The lid shuts the gear case of a robot vacuum cleaner's side brush against dust and hair, and steadies the brush's 8 mm shaft, which gives up to 0.12 N·m at 400 rpm. From the shaft's axis and the case's rim, a 2 mm gear pin stands at (15.5, 2.7) and ends 1.6 mm above the rim; the case is bounded by circles of 31 mm round the shaft, 30 mm round the pin and 28 mm round the motor at (29.3, 9.2); 2.2 mm screws come from above at (36.6, 12.6) and from below at (5.6, 16.9), where the case bulges out in a fourth circle of 8.4 mm and has a 5.1 mm socket 8.8 mm deep. The gears end 0.2 mm below the rim, the turning brush hub has its 26 mm edge 5.4 mm above it and a 9.2 mm neck that reaches down to 1.9 mm above it, and the robot's sloping bottom cover surrounds the hub with a 32.2 mm hole. 500,000 a year.

Keeping hair out shapes this part most. I mould a 1.6 mm plate to the case's outline in PC-ABS and raise a collar on it round the shaft. The collar is 30.6 mm outside, so it nearly fills the cover's hole, and ends 0.2 mm below the brush hub's edge. It doesn't reach under the hub: its mouth is 27.6 mm wide and the hub 26 mm, so a ring 0.8 mm wide stays open. Hair that slips through can gather round the hub's neck, but must still turn inward and pass the 0.3 mm between neck and plate to reach the shaft's hole.

The shaft runs in an 8.2 mm hole. The gear pin enters a 2.05 mm blind hole; a low boss closes it with 0.6 mm of plastic, so no dust gets in along the pin.

The lid has to put both bearings in line with the case. A 5 mm post, 8.8 mm long, drops into the socket next to the shaft and locates it there. The post also takes the screw from below, so the lid is held close to the load without a screw head under the brush. The other screw holds the motor's end. At the post the plate covers only 6 mm of the case's 8.4 mm bulge, and is cut to the cover's slope. Chamfers lead pin and shaft in.

CAD program (CadQuery, mm):

```python
"""Side brush lid. The shaft's axis is at x = y = 0, and the case's rim at z = -4.6."""

import math
import cadquery as cq

THIN = 1.6
DRAFT = 0.6
FULL_DRAFT = 1.5
SMALL_PILOT, SMALL_CLEAR, SMALL_BOSS = 1.8, 2.5, 5.0  # for 2.2 thread-forming screws
RUNNING = 0.2
LEAD_IN = 0.5
SIDE_TRAIN, SIDE_TRAIN_WAYS = [(0.5, 11, 50), (0.5, 11, 52)], (25, 10)
SIDE_RING_D = 31
SIDE_FLOOR_Z = -15
SIDE_SEAM_Z = -4.6


def polar(r, angle, about=(0, 0)):
    return about[0] + r * math.cos(math.radians(angle)), about[1] + r * math.sin(math.radians(angle))


def heading(a, b):
    return math.degrees(math.atan2(b[1] - a[1], b[0] - a[0]))


def crossing(a, ra, b, rb, side=1):
    """The point ra from a and rb from b."""
    d = math.dist(a, b)
    return polar(ra, heading(a, b) + side * math.degrees(math.acos((ra * ra + d * d - rb * rb) / (2 * ra * d))), a)


def centre_distance(module, a, b):
    return module * (a + b) / 2


def drafted(d, start, end, centre=(0, 0), draft=DRAFT):
    """A round pin: true at start, and narrowing by the draft toward end."""
    height = abs(end - start)
    tip = d / 2 - height * math.tan(math.radians(draft))
    return cq.Workplane(
        obj=cq.Solid.makeCone(d / 2, tip, height, cq.Vector(*centre, start), cq.Vector(0, 0, end - start))
    )


SIDE_COMPOUND = polar(centre_distance(*SIDE_TRAIN[1]), SIDE_TRAIN_WAYS[1])
SIDE_MOTOR = polar(centre_distance(*SIDE_TRAIN[0]), SIDE_TRAIN_WAYS[0], SIDE_COMPOUND)
SIDE_LID_SCREW = polar(8, SIDE_TRAIN_WAYS[0], SIDE_MOTOR)
SIDE_POST = crossing((0, 0), 17.8, SIDE_COMPOUND, 17.3)

top = SIDE_SEAM_Z + THIN
seam = cq.Workplane("XY", origin=(0, 0, SIDE_SEAM_Z))

part = (
    drafted(SIDE_RING_D - 0.1, SIDE_SEAM_Z, top, draft=FULL_DRAFT)
    .union(drafted(30 - 0.1, SIDE_SEAM_Z, top, SIDE_COMPOUND, FULL_DRAFT))
    .union(drafted(28 - 0.1, SIDE_SEAM_Z, top, SIDE_MOTOR, FULL_DRAFT))
    .union(drafted(SMALL_BOSS + 1, SIDE_SEAM_Z, top, SIDE_POST, FULL_DRAFT))
)

# it follows the bottom cover's slope
slope = (
    cq.Workplane("XZ")
    .polyline([(SIDE_RING_D / 2, top), (22, SIDE_SEAM_Z + 0.1), (22, 0), (SIDE_RING_D / 2, 0)])
    .close()
    .revolve(360, (0, 0), (0, 1))
    .intersect(seam.pushPoints([SIDE_POST]).circle(9 / 2).extrude(-SIDE_SEAM_Z))
    .cut(seam.pushPoints([SIDE_COMPOUND]).circle(30 / 2).extrude(-SIDE_SEAM_Z))
)
part = part.cut(slope)

ring = drafted(SIDE_RING_D - 0.4, top, 0.6, draft=FULL_DRAFT).cut(
    drafted(SIDE_RING_D - 3.6, top, 0.6, draft=-FULL_DRAFT)
)
part = (
    part.union(ring)
    .union(drafted(6, top, top + 0.7, SIDE_COMPOUND, FULL_DRAFT))
    .cut(seam.circle((8 + RUNNING) / 2).extrude(THIN))
    .cut(seam.pushPoints([SIDE_LID_SCREW]).circle(SMALL_CLEAR / 2).extrude(THIN))
    .cut(seam.pushPoints([SIDE_COMPOUND]).circle(2.05 / 2).extrude(THIN + 0.1))
)

# A post beside the brush's bearing pilots the lid in the case and takes a second screw
tip = SIDE_FLOOR_Z + THIN
part = part.union(drafted(SMALL_BOSS, SIDE_SEAM_Z, tip, SIDE_POST)).cut(
    drafted(SMALL_PILOT, tip, tip + 8, SIDE_POST)
)

# Chamfers at the mouths of the bores
for d, centre in [(2.05, SIDE_COMPOUND), (8 + RUNNING, (0, 0))]:
    part = part.cut(drafted(d + 2 * LEAD_IN, SIDE_SEAM_Z, SIDE_SEAM_Z + LEAD_IN + 0.1, centre, 45))

result = part
```
